- Keeps live leads off a motor's encoder and its turning collar, and holds two cable sockets.
- Datum: the metal face that it is screwed to, on the shaft's axis; heights run rearward. Angles run anticlockwise from +x, seen from the motor's shaft end.
- Encoder: 36.8 mm across, from 3.3 to 20.8; collar 15.5 mm across, and shaft, to 25.3.
- The encoder's own socket, 5 x 11 mm, centred at x = 14.5, must stay reachable and turns 8.3° each way.
- Two M2.5 threads at radius 22.7, at 145° and 325°.
- Screw heads and grommets up to 2.7 high surround the encoder's foot.
- Leads pass outside, from radius 20.4.
- A cover slides over it all: its bore is 52 mm up to a height of 8.5, and 46 mm beyond.
- Sockets to hold: 13 x 15 and 5 x 9 mm, both 5.5 high, each with a 4.2 mm gap between ribs on its sides.
- 340 V, about 110 °C, flame-retardant. Any plastic mould must do without slides; 5,000 a year.

This is a thin insulating cup with clips, so it is moulded in flame-retardant polycarbonate, which is tough enough for snap hooks. The wall is 1.2 mm.

The cup is 40.5 mm across: it clears the encoder by about half a millimetre and still passes inside the leads. Its end steps down beside the collar. A window in the lower step leaves the encoder's socket open through its whole turn.

The rim stands 3.6 mm off the metal, above the screw heads and grommets. Only two feet reach down, with 2.8 mm holes for the M2.5 screws.

Each socket snaps between two hooks, 4 mm wide, that fit the gap between its ribs; the ribs then take the plug's push and pull. The 0.4 mm barbs bend a hook by about 2% strain, which polycarbonate stands. Under each barb is a 1.2 mm slot through the end wall. A blade on the mould's core reaches through it to form the barb, so the tool opens straight.

The model, in build123d:

```python
"""Encoder guard.

z = 0 is the face of the rear bell, the metal part that it is screwed to; the motor's rear lies toward -Z.
A name that ends in _AT is a distance behind the motor's mounting face.
"""

import math
from build123d import *

BELL_LENGTH = 23
HOUSING_LENGTH = 51.5
HOUSING_AT = BELL_LENGTH
REAR_BELL_AT = HOUSING_AT + HOUSING_LENGTH
EDGE_BREAK = 0.3
CAST_FILLET = 1
BELL_SPIGOT_LENGTH = 3.5
ENCODER_FACE = BELL_LENGTH + BELL_SPIGOT_LENGTH  # behind the rear bell's front face
ENCODER_FACE_AT = REAR_BELL_AT + ENCODER_FACE
STUB_END_AT = 126.3
ENCODER_LENGTH = 17.5
TETHER_STRIP = 0.2
TETHER_STEP = 2.1
SPACER_LENGTH = 1
TETHER_AT = ENCODER_FACE_AT + TETHER_STRIP + TETHER_STEP
ENCODER_AT = TETHER_AT + SPACER_LENGTH
ENCODER_END_AT = ENCODER_AT + ENCODER_LENGTH
GUARD_D, GUARD_WALL, GUARD_DRAFT, GUARD_EDGE, GUARD_GAP, GUARD_STEP_X = 40.5, 1.2, 0.6, 2, 3.6, 10.1
GUARD_SCREW_R, GUARD_SCREW_ANGLES, FOOT_D, FOOT_HEIGHT, FOOT_HOLE = 22.7, (145, 325), 5.6, 5.1, 2.8
WINDOW_X, WINDOW_R, WINDOW_WIDTH = 10.7, 18.3, 17  # the encoder's socket has room for its whole phasing travel
HOOK_WIDTH, HOOK_WALL, HOOK_BARB, HOOK_HEAD, HOOK_PLAY, HOOK_WINDOW, HOOK_ROOT = 4, 0.9, 0.4, 1.5, 0.05, 1.1, 0.4
GUARD_SHELF_AT = ENCODER_END_AT + 1.7 + GUARD_WALL
GUARD_END_AT = STUB_END_AT + 1.2 + GUARD_WALL
POWER_LINK = dict(ways=4, pitch=3, width=13, socket=15, mouth=7, plug=7, tail=(-6, -13), way=1)
SWITCH_LINK = dict(ways=2, pitch=2, width=5, socket=9, mouth=4, plug=5.5, tail=(6, 1), way=-1)
LINK_HEIGHT = 5.5
HANGING = (Align.CENTER, Align.CENTER, Align.MAX)


def tan(degrees):
    return math.tan(math.radians(degrees))


def polar(radius, degrees):
    return radius * math.cos(math.radians(degrees)), radius * math.sin(math.radians(degrees))


GUARD_HOLES = [polar(GUARD_SCREW_R, angle) for angle in GUARD_SCREW_ANGLES]


def half_section(points, rounded=(), radius=CAST_FILLET):
    """A section of (radius, z) points, to revolve about Z; the points listed by index are rounded."""
    with BuildSketch(Plane.XZ) as section:
        Polygon(*points, align=None)
        for index in rounded:
            fillet(section.vertices().sort_by_distance(points[index])[0], radius)
    return section.sketch


def guard_shape(inset):
    """The guard's outside, or with its wall as the inset the room in it; z = 0 is the rear bell's face. A step leaves the encoder's plug in the open."""
    end, shelf = ENCODER_FACE_AT - GUARD_END_AT + inset, ENCODER_FACE_AT - GUARD_SHELF_AT + inset
    rim, step, lean = GUARD_D / 2 - inset, GUARD_STEP_X - inset, tan(GUARD_DRAFT)
    with BuildPart() as shape:
        revolve(half_section([(0, -GUARD_GAP), (rim, -GUARD_GAP), (rim + (GUARD_GAP + end) * lean, end), (0, end)], rounded=(2,), radius=GUARD_EDGE - inset), Axis.Z)
        extrude(half_section([(step + (shelf - end) * lean, shelf), (GUARD_D, shelf), (GUARD_D, end), (step, end)], rounded=(0,), radius=0.4 + inset),
                amount=GUARD_D, both=True, mode=Mode.SUBTRACT)
    return shape.part


def link_place(link):
    """A socket's place on the guard's end: its tail at the origin, its mouth toward +Y."""
    return Pos(*link["tail"]) * Rot(0, 0, 90 - 90 * link["way"])


def hook_places():
    """Each hook's root, at the side of its socket, with +X away from the socket."""
    return [Pos(0, 0, ENCODER_FACE_AT - GUARD_END_AT) * link_place(link) * Pos(0, link["socket"] / 2) * Rot(0, 0, side) * Pos(link["width"] / 2 + HOOK_PLAY, 0)
            for link in (POWER_LINK, SWITCH_LINK) for side in (0, 180)]


def hook():
    catch, lean = -LINK_HEIGHT - HOOK_PLAY, LINK_HEIGHT * tan(GUARD_DRAFT)
    with BuildPart() as part:
        extrude(half_section([
            (lean, HOOK_ROOT), (2 * HOOK_WALL, HOOK_ROOT), (2 * HOOK_WALL, 0), (HOOK_WALL + 3 * lean, 0), (HOOK_WALL, catch - HOOK_HEAD), (HOOK_BARB / 2, catch - HOOK_HEAD),
            (-HOOK_BARB, catch - EDGE_BREAK), (-HOOK_BARB, catch), (0, catch)], rounded=(3,), radius=HOOK_ROOT), amount=HOOK_WIDTH / 2, both=True)
        with BuildSketch():
            Rectangle(2 * HOOK_WIDTH, HOOK_WIDTH)
        extrude(amount=catch - HOOK_HEAD, taper=GUARD_DRAFT, mode=Mode.INTERSECT)
    return part.part


def hook_window():
    """The opening under a barb, which the mould's core reaches through."""
    height = GUARD_WALL + LINK_HEIGHT + HOOK_PLAY
    lean = height * tan(GUARD_DRAFT)
    with BuildPart() as window:
        with BuildSketch(Plane.XY.offset(GUARD_WALL - height)), Locations((-HOOK_WINDOW / 2, 0)):
            Rectangle(HOOK_WINDOW, HOOK_WIDTH + 2 * lean)
        extrude(amount=height + 0.5, taper=-GUARD_DRAFT)
    return window.part


with BuildPart() as guard:
    add(guard_shape(0))
    # Two feet hold its rim clear of the screw heads and grommets
    with BuildSketch(Plane.XY.offset(-GUARD_GAP)):
        with Locations(*[Rot(0, 0, angle) for angle in GUARD_SCREW_ANGLES]):
            SlotCenterPoint((GUARD_SCREW_R - FOOT_D / 2, 0), (GUARD_SCREW_R, 0), FOOT_D)
        Circle(GUARD_D / 2 - GUARD_WALL / 2, mode=Mode.SUBTRACT)
    extrude(amount=GUARD_GAP - FOOT_HEIGHT)
    with Locations(*GUARD_HOLES):
        Cone(FOOT_D / 2, FOOT_D / 2 - GUARD_GAP * tan(2 * GUARD_DRAFT), GUARD_GAP, align=HANGING)
        Cylinder(FOOT_HOLE / 2, FOOT_HEIGHT, align=HANGING, mode=Mode.SUBTRACT)
    add(guard_shape(GUARD_WALL), mode=Mode.SUBTRACT)
    with BuildSketch(Plane.XY.offset(ENCODER_FACE_AT - GUARD_SHELF_AT)) as window:
        Circle(WINDOW_R)
        with Locations((WINDOW_X, 0)):
            Rectangle(WINDOW_R, WINDOW_WIDTH, align=(Align.MIN, Align.CENTER), mode=Mode.INTERSECT)
        fillet(window.vertices().filter_by(lambda v: abs(v.Y) > 1), 1)
    extrude(amount=GUARD_WALL, mode=Mode.SUBTRACT)
    with Locations(*hook_places()):
        add(hook())
        add(hook_window(), mode=Mode.SUBTRACT)

result = guard.part
```
